The needle of a 25 µL laboratory syringe draws samples and pierces rubber septa at about 3 N without cutting plugs out. Measured forwards from its tail, a soft ferrule with a 0.7 mm hole grips it from 0 to 2.6 mm, and a metal collar is closed on it between 3.8 and 5.8 mm, to a bore of 0.6 mm. The clamping nut's front face is at 7.4 mm, and injection ports need 49 to 52 mm of needle beyond that, 0.70 to 0.73 mm outside. The plunger's soft tip, 0.65 mm across, stops against the tail. The needle may hold at most 1.1 µL, yet 25 µL of water must pass in 5 s on half a bar of suction. It meets acetone, hexane and 115 °C; 10,000 a year.

Hard-drawn 304 tube gives stiffness and stands the solvents. At 0.71 mm outside it fits the ports, and at 57.6 mm overall it stands 50.2 mm clear of the nut.

The bore is a compromise. At 0.14 mm it holds 0.89 µL and needs 0.31 bar for 5 µL/s. At 0.20 mm it would hold 1.81 µL; at 0.10 mm it would need 1.2 bar.

The front is curled at 5 mm radius until the outer wall reaches the axis, then ground at 12°. The point so lies on the axis and inside the tube's outline, to part the rubber.

A waist 0.6 mm across and 2 mm long is ground where the collar closes, which fixes the collar's place and locks it. It leaves a 0.23 mm wall. The last 0.15 mm of the tail tapers to 0.6 mm and leads into the ferrule.

The model, in FreeCAD:

```python
"""Needle, along z: its tail ends at z = 0 and forwards is -z, so places measured forwards from the tail are negative."""

import math
import FreeCAD as App
import Part
from FreeCAD import Vector

NUT_L = 5
NUT_REAR = -2.4
NUT_WALL = 0.8
NUT_FRONT = NUT_REAR - NUT_L
NUT_FLOOR = NUT_FRONT + NUT_WALL
NEEDLE_D, NEEDLE_BORE = 0.71, 0.14  # nominally 0.718 x 0.152; from stock tube
NEEDLE_L, BEVEL = 51, 12
POINT = NUT_FLOOR - NEEDLE_L
CURL_R, CURL_ANGLE = 5, 25  # the point is curved in to the axis, so that it does not core a septum
CURL_START = POINT + (CURL_R + NEEDLE_D / 2) * math.sin(math.acos(CURL_R / (CURL_R + NEEDLE_D / 2)))
TAIL_D, TAIL_L = 0.6, 0.15  # taper that leads into the ferrule
NECK_L = 2
NECK_FRONT = NUT_FLOOR + 0.8
WAIST_D = 0.6  # on the tube: the metal collar is closed into this waist, which places and locks it


def curled_rod(diameter, top):
    """Makes a round rod from the curled point up to z = top."""
    start = Vector(0, 0, CURL_START)
    straight = Part.makeCylinder(diameter / 2, top - CURL_START, start)
    section = Part.Face(Part.Wire(Part.makeCircle(diameter / 2, start)))
    curl = section.revolve(Vector(CURL_R, 0, CURL_START), Vector(0, -1, 0), CURL_ANGLE)
    return straight.fuse(curl)


tail = Part.makeCone(NEEDLE_D / 2, TAIL_D / 2, TAIL_L, Vector(0, 0, -TAIL_L))
needle = curled_rod(NEEDLE_D, -TAIL_L).fuse(tail)
needle = needle.cut(curled_rod(NEEDLE_BORE, 0))

# the bevel rises from the point towards +x
bevel = Part.makeBox(6, 2, 2, Vector(-3, -1, 0))
bevel.Placement = App.Placement(Vector(0, 0, POINT), App.Rotation(Vector(0, 1, 0), 90 + BEVEL))
needle = needle.cut(bevel)

neck = Part.makeCylinder(NEEDLE_D, NECK_L, Vector(0, 0, NECK_FRONT))
neck = neck.cut(Part.makeCylinder(WAIST_D / 2, NECK_L, Vector(0, 0, NECK_FRONT)))
needle = needle.cut(neck)

result = needle.removeSplitter()
Part.show(result)
```
